This upright carries a 32 g satellite receiver and compass, with its 9 g seat, above the arm of a multirotor. From the upright's lower end as datum, a foot holds it up to 12 mm, with a 2 mm cross pin at 6 mm; the seat's socket runs from 91 to 99 mm, with a parallel 2 mm pin at 93.5 mm, and the compass's mass is centred near 110 mm. Foot and seat will be bored to suit it. Rotors shake it at about 66 Hz in empty hover, 80 Hz in loaded hover and up to 120 Hz at full throttle, and their blades at 132 Hz and above. It must not disturb the compass, and it stands in spray mist. The build needs 60 a year.

The upright has to ring between 80 and 132 Hz, and it must be non-magnetic. Stainless 316 meets the second need and resists the spray.

The mass to carry is about 45 g with part of the rod, centred some 96 mm above the foot. A 5 mm rod has a stiffness of 3 × 193,000 × 30.7/96³ = 20 N/mm, which gives 106 Hz. An aluminium rod of the same size has a third of the stiffness and would ring near 65 Hz, so the rotors would stay at its resonance in empty hover. With steel, the blades still cross 106 Hz briefly during spin-up, and the rotors do near full throttle.

The rod is sawn to 99 mm, to bottom in the seat. Both 2 mm holes are reamed in one jig, because any twist between them becomes a heading error. It is blackened.

The model, in build123d:

```python
"""Mast."""

from build123d import *

PIN_D = 2  # cross pins
MAST_D = 5
MAST_L = 99
MAST_SOCKET = 8
FOOT_PIN_Z = 6
SEAT_PIN_Z = 2.5
ON_BASE = (Align.CENTER, Align.CENTER, Align.MIN)
MAST_PINS_Z = (FOOT_PIN_Z, MAST_L - MAST_SOCKET + SEAT_PIN_Z)

with BuildPart() as mast:
    Cylinder(MAST_D / 2, MAST_L, align=ON_BASE)
    with Locations(Plane.XZ), Locations(*[(0, z) for z in MAST_PINS_Z]):
        Hole(PIN_D / 2)

result = mast.part
```
